We need 300 lids a year for a keepsake box used in dry rooms. The lid is ornamental, shows a glimpse of the contents, and must accept new patterns without tooling.

Measure from the hinge axis, at its middle.

- Ears: two, 3 mm thick and 88 mm apart inside, of 4.5 mm radius, with 5 mm holes on the axis. They are fitted over the lid's ends from the sides.
- Rim: 1.75 mm below the axis. Outer wall faces: back 3 mm forward, front 97 mm forward, sides ±47 mm.
- Base: its front edge is 100.5 mm forward; stay inside it.
- Table: 31.25 mm below the axis.

A fingertip lifts the front. The lid swings over until its free edge rests on the table, where a hand may press with 50 N. With the box held up, it drops on against the side walls' rear ends, which run down from the backs of the ears. There it gets 20 N at the free edge.

I cut the lid and its pivots as one panel of 3 mm five-ply birch, because a sheet this thin leaves little wood round a pin or screw. The pivots are 3.6 mm wide; their 4.69 mm diagonal turns freely in the 5 mm holes. Face grain runs along them.

Between the ears the lid is 87.4 mm wide, for 0.6 mm of side play. At 12 mm from the axis it widens to 96 mm, clear of the ears. It overhangs the sides by 1 mm and the front by 2 mm, for the fingertip.

Those shoulders are also the stop when the lid hangs, on an 11.2 mm arm: 20 x 99 / 11.2 = 177 N, leaving about 78 N on each pivot. This is a weak point and needs a test. A longer neck would help, but would leave more of the side walls' top edges uncovered.

In common three-ply the lid itself would also fail this load, because it bends across its face grain. The outer leaves leave about 74 mm of wood, 81 mm from the free edge: 20 x 81 / (74 x 3² / 6) = 15 MPa, where three-ply birch is good for about 10 MPa. So the sheet is birch of five equal plies, which takes over 25 MPa that way. The order for it must name the plies, because 3 mm birch is commonly sold as three-ply.

The rosette is laser-cut right through, 76 mm across, with webs over 2 mm wide. Solid 10 mm strips at the sides help carry the hand's load, also to be tested.

The model, in FreeCAD:

```python
"""Lid. Lies as if shut, origin in the middle of the hinge's axis."""

import FreeCAD as App
import Part
from FreeCAD import Vector

SHEET = 3  # birch of five equal plies, face grain along the pivots; set to the measured thickness of each lot
INSIDE = 88
AXIS_BACK = 3  # behind the back wall
PIVOT = 3.6  # wide and one sheet thick: 0.3 of play over its corners
SIDE_PLAY = 0.6  # of the lid between the ears
NECK = 12  # from the axis to the shoulders of the wide part
OVERHANG = 1  # past each side wall
LIP = 2  # past the front wall when shut, where a fingertip lifts it
SECTORS = 12
SECTOR = 360 / SECTORS
EYE_D = 3
LEAF_RINGS = [  # count, first angle, inner radius, outer radius, width
    (SECTORS, 0, 7, 16, 3),
    (SECTORS, SECTOR / 2, 14, 25, 4),
    (SECTORS, 0, 19, 27, 3.5),
    (2 * SECTORS, SECTOR / 4, 27, 36, 4.5),
]
DOT_CIRCLE, DOT_D = 73, 3
OUTSIDE = INSIDE + 2 * SHEET
AXIS_Y = OUTSIDE / 2 + AXIS_BACK
LID_REACH = AXIS_Y + OUTSIDE / 2 + LIP
Z = Vector(0, 0, 1)


def plate(width, length, y):
    """A piece of the sheet, centred across the lid, from y towards the back."""
    return Part.makeBox(width, length, SHEET, Vector(-width / 2, y, -SHEET / 2))


def leaf(inner, outer, width):
    """A pointed opening of two arcs, along +x between two radii."""
    middle = (inner + outer) / 2
    start, end = Vector(inner, 0, 0), Vector(outer, 0, 0)
    arcs = [
        Part.Arc(start, Vector(middle, -width / 2, 0), end).toShape(),
        Part.Arc(end, Vector(middle, width / 2, 0), start).toShape(),
    ]
    return Part.Face(Part.Wire(arcs)).extrude(Vector(0, 0, SHEET))


wide = plate(OUTSIDE + 2 * OVERHANG, LID_REACH - NECK, -LID_REACH)
neck = plate(INSIDE - SIDE_PLAY, NECK, -NECK)
strip = plate(OUTSIDE, PIVOT, -PIVOT / 2)  # the rear strip, whose ends are the pivots
lid = wide.multiFuse([neck, strip]).removeSplitter()

openings = [Part.makeCylinder(EYE_D / 2, SHEET)]
dot = Part.makeCylinder(DOT_D / 2, SHEET, Vector(DOT_CIRCLE / 2, 0, 0))
for i in range(SECTORS):
    openings.append(dot.rotated(Vector(), Z, i * SECTOR))
for count, angle, *sizes in LEAF_RINGS:
    opening = leaf(*sizes)
    for i in range(count):
        openings.append(opening.rotated(Vector(), Z, angle + i * 360 / count))

centre = Vector(0, -AXIS_Y, -SHEET / 2)
lid = lid.cut([opening.translated(centre) for opening in openings])

result = lid
Part.show(result)
```
